- Receives a detachable wing in the foam flank of an airplane; one in each flank, with mirrored neighbours.
- Datum: the spar's axis at the flank's outer seat face.
- Flank: foam, 4.5 mm thick; the part may reach 18 mm inboard.
- Spar: 5 mm tube, right through.
- Wing's latch: 1.8 mm thick, 5 mm high, centred 11.5 mm ahead, reaching 18 mm inboard. Its barb, 0.8 mm on the front side, catches 12.3 mm inboard. It must be free to bend 1.5 mm aft, but no further.
- Wing's prong: 1.6 mm thick, 5 mm high, 52 mm aft, 8 mm long.
- A servo plug of 7.6 x 2.4 mm passes 20 mm aft. Keep clear of a wire port that ends 17.5 mm ahead.
- Loads: 6.7 N upward, 0.2 N m of twist about the spar.
- Need: 20,000 a year.

Foam would wear oval round the spar, so a polycarbonate piece lines the openings for spar, latch and prong. A plate of 73 x 11 x 1.4 mm lies against the inside of the flank. A bush and two guides run from it through the foam to the seat.

The bush narrows to 5.2 mm. Together bush and guides are 19 mm wide in 4.4 mm of foam, so 6.7 N presses with 0.08 MPa. The twist is harder on the foam: 52 mm from the spar it is 3.8 N, and the rear guide, 4.8 mm wide, would press with 0.18 MPa, where such foam gives way at about 0.2 MPa. So the plate must be glued over its whole face, some 600 mm2: there both loads together shear the foam with only 0.07 MPa.

The front guide goes on inboard to 12 mm, where its end is the edge that holds the barb. Behind it a 2 mm backstop reaches 16 mm inboard and stops the latch after 1.5 mm. The rear guide leaves the prong 0.2 mm in height. A 9 x 6 mm window passes the servo plug.

Everything is symmetrical about the chord plane. Turned over, the same piece fits the other flank, so one mould makes all 20,000.

The model, in FreeCAD:

```python
"""Wing socket. Glued inside the flank: a bush for the spar, guides for the latch and the prong, and the latch's backstop. Turned over, it serves the other side.

The origin is on the spar's axis at the flank's inner face, 4.5 mm inboard of the seat; X points outboard, Y aft, Z up.
The constants for places along X and Y count from the airplane's centre plane and from its nose."""

import math
import FreeCAD as App
import Part
from FreeCAD import Vector

GLUE = 0.1
SEAT_X = 27
SPAR_Y = 174
SPAR_D = 5
SERVO_WAY_Y = 194
PRONG_H = 5
LATCH_Y = 162.5
LATCH_T = 1.8
CATCH_X = 15
LATCH_LIFT, BACKSTOP_X, BACKSTOP_T = 1.5, 11, 2  # a finger frees the latch with 4 N, and bends it so far, until it lies on the backstop
PRONG_Y = 226
PRONG_T = 1.6
SOCKET_X, SOCKET_WALL, SOCKET_H, SOCKET_Y0, SOCKET_Y1 = 22.5, 1.4, 11, 158, 231
SERVO_PORT = (SERVO_WAY_Y, 9, 6)
PLAY = 0.2
DRAFT = 1
LEAD_IN = 0.3


def tan(degrees):
    return math.tan(math.radians(degrees))


def pin(start, way, d, length, taper):
    """A round bar from start along way, narrowing by the taper."""
    return Part.makeCone(d / 2, d / 2 - length * tan(taper), length, Vector(*start), Vector(*way))


def window(x0, x1, y, z, width, height, taper):
    """A rectangular bar along X, of that width and height at x0."""
    narrowing = 2 * abs(x1 - x0) * tan(taper)
    ends = []
    for x, w, h in ((x0, width, height), (x1, width - narrowing, height - narrowing)):
        corners = [Vector(x, y + a * w / 2, z + b * h / 2) for a, b in ((-1, -1), (1, -1), (1, 1), (-1, 1))]
        ends.append(Part.makePolygon(corners + corners[:1]))
    return Part.makeLoft(ends, True, True)


def rounded_plate(y, width, height, radius):
    """A plate as thick as the socket's wall, centred on y, with its corners rounded."""
    plate = Part.makeBox(SOCKET_WALL, width, height, Vector(-SOCKET_WALL, y - width / 2, -height / 2))
    return plate.makeFillet(radius, [e for e in plate.Edges if e.BoundBox.XLength > SOCKET_WALL / 2])


def tunnels():
    """y, width and height of the socket's guides for the latch and for the rear prong."""
    return [(LATCH_Y + (LATCH_LIFT - PLAY / 2) / 2, LATCH_T + LATCH_LIFT + PLAY / 2, PRONG_H + PLAY), (PRONG_Y, PRONG_T + 2 * PLAY, PRONG_H + PLAY)]


def socket_holes():
    outer, bore = SEAT_X - GLUE - SOCKET_X, SPAR_D + PLAY
    holes = [pin((outer, 0, 0), (-1, 0, 0), bore + 0.1, outer + SOCKET_WALL, DRAFT * 0.6), pin((outer, 0, 0), (-1, 0, 0), bore + 0.8, 0.5, 45)]
    for (y, width, height), end in zip(tunnels(), (CATCH_X - SOCKET_X, -SOCKET_WALL)):
        flare = 2 * (outer - end) * tan(DRAFT * 0.6)
        holes.append(window(outer, end, y - SPAR_Y, 0, width + flare, height + flare, DRAFT * 0.6))
        holes.append(window(outer, outer - 1, y - SPAR_Y, 0, width + 2 * LEAD_IN, height + 2 * LEAD_IN, 20))
    return holes


def socket_outside():
    outer = SEAT_X - GLUE - SOCKET_X
    guides = [(y - SPAR_Y, 0, width + 2 * SOCKET_WALL, height + 2 * SOCKET_WALL) for y, width, height in tunnels()]
    plate = rounded_plate((SOCKET_Y0 + SOCKET_Y1) / 2 - SPAR_Y, SOCKET_Y1 - SOCKET_Y0, SOCKET_H, 1.5)
    plate = plate.cut(rounded_plate(SERVO_PORT[0] - SPAR_Y, *SERVO_PORT[1:], 1))
    parts = [pin((0, 0, 0), (1, 0, 0), SPAR_D + PLAY + 2 * SOCKET_WALL, outer, DRAFT)]
    parts += [window(0, outer, *guide, DRAFT) for guide in guides]
    parts.append(window(-SOCKET_WALL, CATCH_X - SOCKET_X, *guides[0], DRAFT))
    backstop_y = LATCH_Y + LATCH_T / 2 + LATCH_LIFT + BACKSTOP_T / 2 - SPAR_Y
    parts.append(window(-SOCKET_WALL, BACKSTOP_X - SOCKET_X, backstop_y, 0, BACKSTOP_T, guides[0][3], DRAFT * 0.6))
    return plate.multiFuse(parts).removeSplitter()


socket = socket_outside()
for hole in socket_holes():
    socket = socket.cut(hole)

result = socket.removeSplitter()
Part.show(result)
```
